The operator of a lifting aid must hold a bar against the left grip, or everything stops. This part is that bar. It links two valve levers that turn about one upright line, the datum. The levers are 335 mm apart, and each has a 16 mm socket pointing away from the datum, from 52 to 104 mm out, with an M6 set screw at 80 mm. The grip is an upright tube of 30 mm, 147 mm out. At rest the bar stands 18° ahead of it, and the hand draws it 8°. It is handled all shift with oily gloves and may be knocked with 200 N. Yearly need: 40.

One bent tube joins both levers, so neither valve can be worked alone. I choose 304 stainless, polished, because gloves would soon wear paint off. The sockets set the 16 mm diameter.

The legs are 95 mm long, so the middle lies 147 mm from the pivots, level with the grip. At rest that leaves a gap of 23 mm, and with the hand closed about 3 mm. Bends of 32 mm, twice the diameter, leave 63 mm of straight leg: 52 mm for the socket and 11 mm spare. Between the bends the hand has 271 mm. With a 2 mm wall, a 200 N knock at the middle gives about 61 MPa.

The part in build123d (millimetres):

```python
"""Deadman bar. y points up and x away from the line the levers turn about, which lies at x = -52."""

from functools import cache
from build123d import *

X = Vector(1, 0, 0)
SADDLE = (56, 20, 24)
BAR_WALL = 2
FRAME_Z = (43, 453)
DEADMAN_D = 16
DEADMAN_R = 32
DEADMAN_LEG = 95
DEADMAN_H = 35
DEADMAN_SPAN = FRAME_Z[1] - FRAME_Z[0] - 2 * SADDLE[1] - DEADMAN_H


def bow(d, wall, span, leg, radius):
    """A bent handle: its legs start on x = 0, span apart, and its middle lies on x = leg."""
    with BuildPart() as handle:
        with BuildLine():
            FilletPolyline((0, -span / 2), (leg, -span / 2), (leg, span / 2), (0, span / 2), radius=radius)
        with BuildSketch(Plane((0, -span / 2, 0), z_dir=X)):
            Circle(d / 2)
            Circle(d / 2 - wall, mode=Mode.SUBTRACT)
        sweep()
    return handle.part


@cache
def make_deadman_bar():
    return bow(DEADMAN_D, BAR_WALL, DEADMAN_SPAN, DEADMAN_LEG, DEADMAN_R)


result = make_deadman_bar()
```
